- Joins two gantry posts near their tops, and carries two cross bars from which cameras and lights hang.
- The posts' faces are 1,650 mm apart. Through each come two M8 screws, side by side and 40 mm apart, which enter the rail by 22 mm.
- The cross bars meet the rail's inner face square, at −520 and +280 mm from its middle. In each end they have two M8 threads, 22 mm apart on a level line and 25 mm deep.
- Each bar brings about 40 N to the rail. The cameras must not shift once they are aligned.
- The same M8 × 90 screws as in the posts should do, with no head standing proud.
- 60 a year, indoors.

The rail lies flat: a stock slotted profile of 80 × 40 mm, with the 80 mm side level. Its two core bores are then 40 mm apart and side by side, just where the post screws arrive. They are tapped M8, 25 mm deep, for screws that enter by 22 mm.

That width also suits the cross bars' screws. Each passes through the rail from its outer face. A 14 mm counterbore sinks the head 12.2 mm to the groove's floor, and 67.8 mm of rail remains. A 90 mm screw then has 22 mm left for the bar's thread.

Four such holes of 9 mm stand in two pairs, 11 mm to each side of −520 and +280 mm. Two screws in each bar end keep it from turning, so the cameras hold their aim. The rail is sawn to 1,650 mm, and its square ends set the distance between the posts. It is powder coated.

The model, in CadQuery:

```python
"""Top rail. Its outer face is +x."""

import cadquery as cq

CLEAR = {3: 3.4, 4: 4.5, 5: 5.5, 6: 6.6, 8: 9, 12: 13.5}  # ISO 273 clearance holes
POST = 80
POST_YS = (985, 2715)
GROOVE = [(4.1, -1), (4.1, 4.5), (10, 4.5), (10, 6.5), (4.3, 12.2)]  # half of a T-slot 8, as (across, depth)
GROOVE_DEPTH = GROOVE[-1][1]
CELL = 40
CORE = 6.8
CORE_THREAD, HEAD_ROOM = 25, 14  # M8 in the core bores; the screws' heads are sunk to the grooves' floor
SIDE_RAIL_L = POST_YS[1] - POST_YS[0] - POST
BAR_CORES = 22
CAMERA_RAILS = (-520, 280)  # from the gantry's middle


def spaced(count, pitch, middle=0):
    return [middle + pitch * (k - (count - 1) / 2) for k in range(count)]


VOID = [(12.5, 7.5), (7.5, 12.5), (7.5, 17), (-7.5, 17), (-7.5, 12.5), (-12.5, 7.5)]  # hollow between two cells, toward one face


def rail_section():
    """A slot-8 aluminium profile, with a groove in each cell of each face."""
    groove = [*((-u, -v) for u, v in GROOVE), *((u, -v) for u, v in GROOVE[::-1])]
    void = [*VOID, *((-u, -v) for u, v in VOID)]
    cells = spaced(2, CELL)
    grooves = [
        *((x, CELL / 2, 0) for x in cells),
        (-POST / 2, 0, 90),
        *((x, -CELL / 2, 180) for x in cells),
        (POST / 2, 0, 270),
    ]
    return (
        cq.Sketch()
        .rect(POST, CELL)
        .vertices()
        .fillet(3)
        .reset()
        .push([cq.Location(cq.Vector(x, y, 0), cq.Vector(0, 0, 1), turn) for x, y, turn in grooves])
        .polygon([*groove, groove[0]], mode="s")
        .reset()
        .push([(x, 0) for x in cells])
        .circle(CORE / 2, mode="s")
        .reset()
        .polygon([*void, void[0]], mode="s")
        .reset()
    )


def end_tapped(section, length, cores):
    bar = cq.Workplane("XY").placeSketch(section).extrude(length / 2, both=True)
    for s in (1, -1):
        bores = (
            cq.Workplane("XY", origin=(0, 0, s * length / 2))
            .pushPoints([(x, 0) for x in spaced(2, cores)])
            .circle(8 / 2)
            .extrude(-s * CORE_THREAD)
        )
        bar = bar.cut(bores)
    return bar


rail = (
    end_tapped(rail_section(), SIDE_RAIL_L, CELL)
    .copyWorkplane(cq.Workplane("YZ", origin=(POST / 2, 0, 0)))
    .pushPoints([(0, z) for bar in CAMERA_RAILS for z in spaced(2, BAR_CORES, bar)])
    .cboreHole(CLEAR[8], HEAD_ROOM, GROOVE_DEPTH, POST)
)

result = rail
```
